- Leads peeled potatoes, up to 90 mm each and 15 kg in all, from a drum's side outlet toward a bin.
- Datum: drum axis and drum base; x outward, z up along the axis. The drum leans 6° toward this side.
- Drum: radius 238. Outlet: 35° wide, z 526 to 655.
- The door hangs in this piece on a 200 mm long rod with M6 ends, at x 244, z 672. The door is 40° wide and reaches down to z 514.
- Two door catches, one each side, on M6 screws at x 311, z 543. They need 1.5 mm of adjustment either way in x.
- A guard fits outside, 203 mm between its sides, with M6 screws at x 279, z 507 and 672. Its front is at x 474.
- Wet, washed daily. 300 a year.

The potatoes must slide by themselves. The floor slopes 30°, and the drum's lean makes that 36°, enough for a friction coefficient up to 0.73.

At the drum the floor lies about 26 mm below the outlet's sill, measured in the middle. That leaves 14 mm under the door's lower edge there. Toward the sides the drum curves back and meets the floor higher up, so about 6 mm is left under the door's corners, which still clear. The floor ends at x 342, so 132 mm stays free before the guard's front for a 90 mm potato to drop.

I make it from 1.5 mm 304, laser-cut and folded. The width is 200 mm inside for the rod and 203 mm outside for the guard. The sides rise to z 685 to carry the rod. Flanges about 16 mm wide turn outward along the drum, which gives the welder an edge he can reach from outside.

The catch holes are slots, 3 mm longer than wide, for the adjustment. The other holes are 6.6 mm for the M6 screws.

The part in OpenSCAD (millimetres):

```openscad
/* Chute. It runs outward along -x, so the brief's x values are negative here. */

$fn = 96;

R = 238;
SHEET = 1.5;
CLEAR_6 = 6.6;  // holes for screws
CHUTE_W = 203;
CHUTE_SLOPE = 30;
CHUTE_APEX = 636;
CHUTE_RUN = [251, 395];
CHUTE_TOP = 685;
GUARD_SCREWS = [[-279, 672], [-279, 507]];
CATCH = [-311, 543];
DOOR_PIVOT = [-244, 672];

eps = 0.01;

function arc(centre, r, from, to, steps = 24) =
    [for (i = [0 : steps])
        let (a = from + (to - from) * i / steps)
        centre + r * [cos(a), sin(a)]];

// The section of a sheet folded once to the left, from its centre line.
module folded(points, t) {
    start = points[0];
    corner = points[1];
    end = points[2];
    d1 = (corner - start) / norm(corner - start);
    d2 = (end - corner) / norm(end - corner);
    n1 = [-d1.y, d1.x];
    n2 = [-d2.y, d2.x];
    centre = corner + (n1 + n2) * (1.5 * t / (1 + n1 * n2));  // of the bend
    from = atan2(d1.y, d1.x) - 90;
    to = atan2(d2.y, d2.x) - 90;
    polygon(concat(
        [start - n1 * (t / 2)],
        arc(centre, 2 * t, from, to),
        [end - n2 * (t / 2), end + n2 * (t / 2)],
        arc(centre, t, to, from),
        [start + n1 * (t / 2)]
    ));
}

// The centre line of a side plate at y that turns outward into a flange on the drum.
function flanged(x, y, t, angle, length) =
    let (
        corner = (R + t / 2 - y * sin(angle)) / cos(angle),
        way = x > 0 ? 1 : -1
    )
    [[x, y], [way * corner, y], [way * (corner - sin(angle) * length), y + cos(angle) * length]];

module chute_slope() {
    translate([0, 0, CHUTE_APEX]) rotate([0, -CHUTE_SLOPE, 0]) children();
}

// The [x, z] of a place on the slope.
function on(run, rise) = [
    -run * cos(CHUTE_SLOPE) - rise * sin(CHUTE_SLOPE),
    CHUTE_APEX - run * sin(CHUTE_SLOPE) + rise * cos(CHUTE_SLOPE)
];

y = (CHUTE_W - SHEET) / 2;
root = CHUTE_RUN[0];
lip = CHUTE_RUN[1];
heel = on(root, 2 * SHEET);

module floor_sheet() {
    translate([-lip, 0, 0])
        rotate([90, 0, 90])
            linear_extrude(lip - root)
                folded([[-eps, SHEET / 2], [y, SHEET / 2], [y, 20]], SHEET);
}

module drum() {
    translate([0, 0, -eps])
        linear_extrude(SHEET + 2 * eps)
            scale([1 / cos(CHUTE_SLOPE), 1])
                circle(R, $fn = 720);
}

module plate() {
    shoulder = [-291, CHUTE_TOP];
    waist = [-294, 600];
    fillet = 18;
    lean = atan2(shoulder.x - waist.x, shoulder.y - waist.y);
    centre = shoulder + fillet * [tan(45 - lean / 2), -1];

    translate([0, CHUTE_W / 2, 0])
        rotate([90, 0, 0])
            linear_extrude(SHEET)
                polygon(concat(
                    [heel, [heel.x, CHUTE_TOP]],
                    arc(centre, fillet, 90, 180 - lean),
                    [waist, [-330, 565], on(lip, 20), on(lip, 2 * SHEET)]
                ));
}

module flange() {
    translate([0, 0, CHUTE_TOP - 163])
        linear_extrude(163)
            folded(flanged(heel.x - 5, y, SHEET, 27, 16), SHEET);
}

module holes() {
    translate([0, y, 0])
        rotate([90, 0, 0])
            linear_extrude(10, center = true)
                for (p = concat(GUARD_SCREWS, [DOOR_PIVOT]))
                    translate(p) circle(d = CLEAR_6);
}

// The catches are set in slots, for the squeeze of the door's seal.
module catch_slot() {
    translate([0, y, 0])
        rotate([90, 0, 0])
            linear_extrude(10, center = true)
                translate(CATCH)
                    hull()
                        for (x = [-1.5, 1.5])
                            translate([x, 0]) circle(d = CLEAR_6);
}

module half_chute() {
    difference() {
        union() {
            chute_slope()
                difference() {
                    floor_sheet();
                    drum();
                }
            plate();
            flange();
        }
        holes();
        catch_slot();
    }
}

module chute() {
    half_chute();
    mirror([0, 1, 0]) half_chute();
}

chute();
```
